A screwed plastic cap covers the motor's end on each wheel of a sand rover, and the joint between the cap and a flat aluminium plate must keep dust out. The cap's skirt touches the plate and leaves a 1.4 mm deep space inside it, 46 x 74 mm with 7 mm corners; the motor's opening, 40 x 56 mm with 4 mm corners, shares its centre. Four M3 screws cross the joint at 15 mm either side of that centre and 33 mm above and below it. Midway between the upper two, a slot for the cable gland's nut opens in the cap's face, 15.4 mm wide and 3.4 mm high, 3 mm below the space's upper edge. The cap comes off for service, from 0 to 40 °C, and eight seals are needed a year.

The skirt sets the closed height, so the screws can't overtighten the seal; I only have to choose how much it's squeezed. A 2 mm sheet pressed to 1.4 mm is squeezed by 30%. That closes small faults in a printed face without the force that would bow the cap.

I choose self-adhesive closed-cell EPDM foam. It stays on the cap when the cap is removed, and dust can't work through its cells. A laser cuts it flat, with no die to pay for.

The ring fills the space between skirt and opening. It is 3 mm wide along the sides and 9 mm at the ends, where the screws pass. Their 3.4 mm holes keep at least 2.3 mm of foam to the outer edge and 3.3 mm to the opening. The ring also covers the nut's slot, where nothing presses the foam; the 3 mm above the slot seals there, as wide as along the sides.

CAD program (FreeCAD, mm):

```python
"""Cap gasket. The origin is on the motor's axis, 8 mm below the ring's centre; y points up."""

import FreeCAD as App
import Part
from FreeCAD import Vector

CLEAR = {3: 3.4, 4: 4.5, 5: 5.5}


def corners(dx, dy, x=0, y=0):
    return [(x + a * dx / 2, y + b * dy / 2) for a, b in ((1, 1), (-1, 1), (-1, -1), (1, -1))]


CAP_SIZE = (48, 76, 8)
CAP_Y = 8
CAP_ROOM = (40, 56, 4)
CAP_SCREWS = corners(30, 66, 0, CAP_Y)
CAP_SKIRT = 1
GASKET_T = 2


def cap_outline(size, inset=0):
    r = size[2] - inset
    centres = corners(size[0] - 2 * inset - 2 * r, size[1] - 2 * inset - 2 * r, 0, CAP_Y)
    arcs = [
        Part.makeCircle(r, Vector(x, y, 0), Vector(0, 0, 1), 90 * i, 90 * (i + 1))
        for i, (x, y) in enumerate(centres)
    ]
    edges = []
    for arc, following in zip(arcs, arcs[1:] + arcs[:1]):
        edges += [arc, Part.makeLine(arc.Vertexes[-1].Point, following.Vertexes[0].Point)]
    return Part.Face(Part.Wire(edges))


p = cap_outline(CAP_SIZE, CAP_SKIRT).extrude(Vector(0, 0, GASKET_T))
p = p.cut(cap_outline(CAP_ROOM).extrude(Vector(0, 0, GASKET_T)))
for x, y in CAP_SCREWS:
    p = p.cut(Part.makeCylinder(CLEAR[3] / 2, GASKET_T, Vector(x, y, 0)))

result = p
Part.show(result)
```
